- Adds lift low in the flooded hull of an underwater drone, in the gap between shell and pressure housing. Four identical pieces serve both sides, ahead of and behind the middle.
- Datum: x from the housing's middle, y from the centre plane, z from the ground, in mm.
- Shell's inside: a curve of radius 35.6 about y 28.6, z 74, nearly upright above that.
- Housing: side at y 54.5, floor at z 45.5, corner radius 22.5. A rib ends at x 2.6 and a flange starts at x 53.5.
- A cable socket's boss on the housing's side reaches down to z 76.5.
- The housing's floor should stay open to the water, to shed heat; rinsing water must get round the metal.
- 1.51 MPa of water pressure.
- 12,000 a year.

The gap is a curved strip only 6 to 10 mm wide, so a solid piece that follows both walls uses it best. Rigid closed-cell polyurethane, foamed in a mould at 240 kg/m³, takes that shape directly. This density is chosen to bear the pressure at 150 m, which a soak test must confirm. About 12 cm³ then gives some 9 g of lift.

The piece runs from x 5.5 to 52.5, between rib and flange. It stops at y 37, which leaves the housing's floor bare, and at z 75, under the socket's boss. One shape thus fits all four places, turned round for the other side.

Toward the housing it keeps about 1 mm clear for rinsing water. Toward the shell it stands on two raised bands, 6 mm wide, which hold the rest 0.5 mm off the wall, an even gap for adhesive.

CAD program (build123d, mm):

```python
"""Side float."""

import math
from build123d import *

UP = (Align.CENTER, Align.CENTER, Align.MIN)
SIDES = (1, -1)  # bow, stern
LEAST_DRAFT = math.tan(math.radians(0.6))
WALL = 2.4
STRAIGHT, HULL_R, BILGE_R = 108, 67, 38  # the round ends' centres lie at +-STRAIGHT
BELLY_Z, SEAM_Z, RIM_Z = 36, 90, 128
HULL_DRAFT = math.tan(math.radians(1.5))
LEDGE_Z = 124
CORE_Z, CORE_X, FLANGE_W, FLANGE_H, FLANGE_R = 87, 60, 120, 94, 28
BODY_IN = 5.8
RIB_T = 3.6
RIB_IN = 1.5
RIB_Y = 30
LOW_RIB_IN = 3.2  # the roof's two outer ribs are lower than the middle one
REAR_L = 60
FRONT_L = 52
SNOUT_L = 102
SNOUT = (57, 64, 16)
FLOAT_PLAY = 1
GLUE_LINE, GLUE_PAD, BEDDED = 0.5, 6, 0.04  # each float stands on pads, and a polyurethane adhesive fills the line between them
FLANGE_WINDOW = (52.5, 68.5, 98)
SIDE_FLOAT = (5.5, 52.5, 37, 75)  # in the bilges, between the housing's rib and flanges; its belly stays bare, to shed heat


def outline(points, plane=Plane.XZ):
    """A closed polygon as a face; on XZ it is a (radius, z) profile to revolve."""
    return plane * Face(Wire.make_polygon([(u, v, 0) for u, v in points]))


def polar(radius, degrees):
    return radius * math.cos(math.radians(degrees)), radius * math.sin(math.radians(degrees))


def across(x, y=0, z=0):
    """The plane that faces forward at a point: its x is the product's y, its y is up."""
    return Plane((x, y, z), x_dir=(0, 1, 0), z_dir=(1, 0, 0))


def round_ended(section):
    """A (radius, z) section carried round the hull's plan."""
    with BuildPart() as form:
        for turn in (0, 180):
            side = section.moved(Rot(0, 0, turn) * Pos(-STRAIGHT))
            extrude(side, amount=2 * STRAIGHT, dir=(*polar(1, turn), 0))
            revolve(side, Axis((*polar(-STRAIGHT, turn), 0), (0, 0, 1)), 180)
    return form.part


def hull_form(half, inset):
    """The hull above (half = 1) or below (-1) the seam, inset from its skin."""
    far = RIM_Z - inset * (RIM_Z - LEDGE_Z) / WALL if half > 0 else BELLY_Z + inset
    near = SEAM_Z - 2 * half
    with BuildSketch(Plane.YZ) as section:
        add(outline([(0, near), (HULL_R - inset + 2 * HULL_DRAFT, near), (HULL_R - inset - abs(far - SEAM_Z) * HULL_DRAFT, far), (0, far)][::half], Plane.XY))
        corner = section.vertices().group_by(Axis.Y)[0 if half < 0 else -1].sort_by(Axis.X)[-1]
        if half < 0 or not inset:
            fillet(corner, BILGE_R - inset if half < 0 else 1.2)
    return round_ended(section.sketch.face())


def core_section(inset, z=0.0):
    with BuildSketch(Plane.XY.offset(z)) as section:
        RectangleRounded(FLANGE_W - 2 * inset, FLANGE_H - 2 * inset, FLANGE_R - inset)
    return section.sketch.face()


def drawn(section, start, end, inset, draft):
    """The core's section from z = start to end, shrinking by draft."""
    return Solid.make_loft([section(inset, start).outer_wire(), section(inset + abs(end - start) * draft, end).outer_wire()], ruled=True)


def snout_section(inset, z):
    with BuildSketch(Plane((0, SEAM_Z - CORE_Z, z))) as section:
        RectangleRounded(SNOUT[0] - 2 * inset, SNOUT[1] - 2 * inset, SNOUT[2] - inset)
    return section.sketch.face()


def cap_seat(end):
    return Plane((end * CORE_X, 0, CORE_Z), x_dir=(0, end, 0), z_dir=(end, 0, 0)).location


def core_room(play):
    """What the floats leave free round the core."""
    band = lambda inset, start, end: across(start, 0, CORE_Z).location * Solid.extrude(core_section(inset - play), (0, 0, end - start))
    with BuildPart() as room:
        add([band(BODY_IN - 0.4, -CORE_X, CORE_X), band(RIB_IN, -RIB_T + 0.6 - play, RIB_T - 0.6 + play)])
        for y, inset in ((-RIB_Y, LOW_RIB_IN), (0, RIB_IN), (RIB_Y, LOW_RIB_IN)):
            with Locations((0, y, CORE_Z)):
                Box(2 * CORE_X, RIB_T + 1 + 2 * play, FLANGE_H / 2 - inset + play, align=UP)
        for end, length in zip(SIDES, (FRONT_L, REAR_L)):
            add(band(0, *sorted((end * (FLANGE_WINDOW[0] + FLOAT_PLAY - play), end * (FLANGE_WINDOW[1] - FLOAT_PLAY + play)))))
            add(cap_seat(end) * drawn(core_section, 0, length + play, BODY_IN - play, LEAST_DRAFT))
        add(cap_seat(1) * Solid.extrude(snout_section(-play, FRONT_L - 1), (0, 0, SNOUT_L - FRONT_L + 8)))
    return room.part


def outboard(start, end, inner, top):
    return Solid.make_box(end - start, HULL_R, top, Plane((start, inner, 0)))


start, end, inner, top = SIDE_FLOAT
with BuildPart() as block:
    add(hull_form(-1, WALL + GLUE_LINE))
    add([hull_form(-1, WALL + BEDDED) & outboard(x, x + GLUE_PAD, 0, SEAM_Z) for x in (start + GLUE_PAD, end - 2 * GLUE_PAD)])
    add(outboard(start, end, inner, top), mode=Mode.INTERSECT)
    add(core_room(FLOAT_PLAY), mode=Mode.SUBTRACT)

result = block.part
```
